This body closes one port of a 25 kV cable joint and carries the tightening torque from an outer metal hexagon to an inner threaded insert. Heights run outward from the insert's contact face.

- IEEE 386 cone: 39.9 mm across at 1 mm, 52.1 mm at 82 mm. It is pushed into a greased rubber socket.
- Port pocket behind the cone: 75.2 mm across, from 82 to 98.5 mm, to be filled and sealed.
- Threaded insert, live at 16.2 kV: 31.75 mm across at its face, a 24 mm waist, then a 25.4 mm hexagon up to 52 mm.
- Outer insert, sometimes earthed: a 25.4 mm hexagon from 68 mm, leaving the end face as a 25 mm round.
- Torque: 75 N·m.
- The contact face must meet its lug before the body touches anything hard.
- No voids; 6,000 a year.

The body must be stiff enough to pass torque and sound enough to insulate. Rubber would wind up between the inserts. Filled epoxy, gelled under pressure and vacuum round both of them, does both jobs.

Across the 16 mm gap the cone is about 47.6 mm thick, so 75 N·m gives 2 × 75,000 / (π × 23.8³) = 3.5 MPa of shear. The gap sees about 1 kV/mm when the outer insert is earthed.

The cone follows the standard. The mould is pulled along it, so no parting line crosses the sealing face. The epoxy starts 1 mm behind the contact face, which leaves the clamping to metal. The flange is 76.2 mm across, 1 mm over its pocket, and 16.5 mm thick, so it ends level with the port. The tip is rounded to R2 and the root and front edge of the flange to R3, to spare the rubber.

The part in build123d (millimetres):

```python
"""Plug body."""

from build123d import *

CONE_TIP_R, CONE_FOOT_R, CONE_L = 39.9 / 2, 52.1 / 2, 81
CONTACT_R, CONTACT_PROUD = 31.75 / 2, 1
FLANGE_R, FLANGE_T = 76.2 / 2, 16.5
FLANGE_Z = CONTACT_PROUD + CONE_L
PLUG_TOP = FLANGE_Z + FLANGE_T
HEX_AF, HEX_CORNER_R, HEX_PROUD, HEAD_T, HEAD_NECK_R = 25.4, 14.3, 16.7, 7.5, 10.5
HEX_TOP = PLUG_TOP + HEX_PROUD
SHANK_R, DOME_R, INSERT_GAP = 12.5, 10, 16
INSERT_L, CONTACT_L, WAIST_R, KEY_Z = 52, 9, 12, 32
HEX_FOOT = INSERT_L + INSERT_GAP
HEAD_Z = HEX_TOP - HEAD_T
INSERT_SIDE = [(CONTACT_R - 0.4, 0), (CONTACT_R, 0.4), (CONTACT_R, CONTACT_L, 3), (WAIST_R, CONTACT_L + 9, 3), (WAIST_R, KEY_Z - 5, 3),
               (HEX_CORNER_R, KEY_Z, 3), (HEX_CORNER_R, INSERT_L, DOME_R)]
HEX_SHANK = [(HEX_CORNER_R, HEX_FOOT, DOME_R), (HEX_CORNER_R, PLUG_TOP - 5)]
HEX_NECK = [(SHANK_R, PLUG_TOP - 3), (SHANK_R, PLUG_TOP + 2), (HEAD_NECK_R, HEAD_Z - 3), (HEAD_NECK_R, HEAD_Z)]
HEX_HEAD = [(SHANK_R, HEAD_Z), (HEX_CORNER_R, HEAD_Z + 1), (HEX_CORNER_R, HEX_TOP - 1), (SHANK_R, HEX_TOP)]


def outline(*corners, plane=Plane.XZ):
    """A closed outline through corners (u, v) or (u, v, radius)."""
    with BuildSketch(plane) as shape:
        with BuildLine():
            Polyline(*[corner[:2] for corner in corners], close=True)
        make_face()
        for u, v, radius in (corner for corner in corners if len(corner) == 3):
            fillet(shape.vertices().sort_by_distance((u, v))[0], radius)
    return shape.sketch


def hex_waste(across_flats, z):
    """What lies outside a hexagon, at height z."""
    with BuildSketch(Plane.XY.offset(z)) as waste:
        Circle(across_flats)
        RegularPolygon(across_flats / 2, 6, major_radius=False, mode=Mode.SUBTRACT)
    return waste.sketch


def thread_insert_form():
    # A waist and a blunt hexagon key it in the epoxy; the dome evens out the field
    with BuildPart() as form:
        revolve(outline((0, 0), *INSERT_SIDE, (0, INSERT_L)))
        extrude(hex_waste(HEX_AF, KEY_Z - 7), INSERT_L, mode=Mode.SUBTRACT)
    return form.part


def make_hex_insert():
    with BuildPart() as insert:
        revolve(outline((0, HEX_FOOT), *HEX_SHANK, *HEX_NECK, *HEX_HEAD, (0, HEX_TOP)))
        extrude(hex_waste(HEX_AF, 0), HEX_TOP, mode=Mode.SUBTRACT)  # for a 1 inch socket
    return insert.part


with BuildPart() as plug:  # IEEE 386 figure 11 (cone D)
    revolve(outline((0, CONTACT_PROUD), (CONE_TIP_R, CONTACT_PROUD, 2), (CONE_FOOT_R, FLANGE_Z, 3), (FLANGE_R, FLANGE_Z, 3),
                    (FLANGE_R, PLUG_TOP, 1.5), (0, PLUG_TOP)))
    add([thread_insert_form(), make_hex_insert()], mode=Mode.SUBTRACT)

result = plug.part
```
